When the gripping head is changed, a fitter takes its weight on a sling and steadies it by hand. The head needs something to hang from.

It stands on the hood's flat roof, held by one M8 screw in a thread 10 mm deep. Take that thread as datum. The nearest neighbour, a round pad that carries the 20 mm guide rod, begins 26 mm away. The head's middle lies 132 mm forward of the thread and 30 mm to one side. A roller stud, 32 mm thick, stands out from each side of the head, 154 mm forward of the thread. At the top of the head's stroke there is 108 mm of height under the carriage.

The sling's eye is up to 30 mm wide and hangs on a loose 8 mm pin, made to h11. The head weighs 250 N; count double for a jerk. It stays on the machine in a wet hall. Twenty a year.

A loose pin needs support on both sides of the eye, so I bend a U from 20 × 6 mm mild steel flat bar. The cheeks stand 32 mm apart, which leaves the eye 1 mm each side. They are 56 mm high, about half the height available.

The pin holes are 8.5 mm, 44 mm above the roof, with 7.75 mm of steel above them. A 9 mm hole in the base takes the screw. An M8 × 16 passes through 6 mm of bar and fills the 10 mm thread.

The base is the weak place. With 500 N on the pin, each cheek pulls 250 N at 19 mm from the screw, or 4.8 N m. Beside the hole 11 mm of width is left, and the stress is 72 MPa. The bends have a 6 mm inside radius, equal to the thickness. It is painted against the wet. Paint closes a hole by 0.1 mm or more, and the pin may be a full 8 mm, so it might not enter an 8 mm hole. At 8.5 mm the holes have room for 0.25 mm of paint all round.

The fork alone doesn't hang the head level. It stands 135 mm from the head's middle, so 250 N tips the head with 34 N m, too much to steady by hand. So I hang the head from three slings, one on this fork and one round each roller stud, all drawn tight before the head is freed. The instructions for changing the head are to show all three. The studs lie 22 mm past the middle, so together they take about 214 N and leave the fork 36 N.

CAD program (FreeCAD, mm):

```python
"""Sling fork. A pin through its cheeks takes one of three slings when the head is changed; the others go round the roller studs.

The origin is on the screw's axis, level with the roof. The fork stands up along Y, and Z runs across the bar's width."""

import FreeCAD as App
import Part
from FreeCAD import Vector

NEAR, FAR = -1, 1
SIDES = (NEAR, FAR)
OUT = {NEAR: Vector(0, -1, 0), FAR: Vector(0, 1, 0)}

CLEAR = {4: 4.5, 5: 5.5, 6: 6.6, 8: 9, 10: 11, 12: 13, 16: 18, 20: 21}

# Flat bar bent in the XY plane round the corners of its centre line.
corners = [(-19, 56), (-19, 3), (19, 3), (19, 56)]
radius, thick, wide = 9, 6, 20


def rod(at, along, d, length):
    """A cylinder from a point along a direction."""
    return Part.makeCylinder(d / 2, length, at, along)


def block(offset):
    """The block inside the centre line, grown by an offset, with its two lower corners rounded."""
    left, low = corners[1][0] - offset, corners[1][1] - offset
    right, top = corners[2][0] + offset, corners[3][1]
    box = Part.makeBox(right - left, top - low, wide, Vector(left, low, -wide / 2))
    edges = [e for e in box.Edges
             if abs(e.CenterOfMass.z) < 1e-6 and abs(e.CenterOfMass.y - low) < 1e-6]
    return box.makeFillet(radius + offset, edges)


x, top = corners[0]
part = block(thick / 2).cut(block(-thick / 2))
part = part.cut(rod(Vector(0, thick, 0), OUT[NEAR], CLEAR[8], thick))
for s in SIDES:
    part = part.cut(rod(Vector(s * (x - thick / 2), top - 12, 0), Vector(s, 0, 0), 8.5, thick))  # an 8 mm pin stays loose after painting

result = part.removeSplitter()
Part.show(result)
```
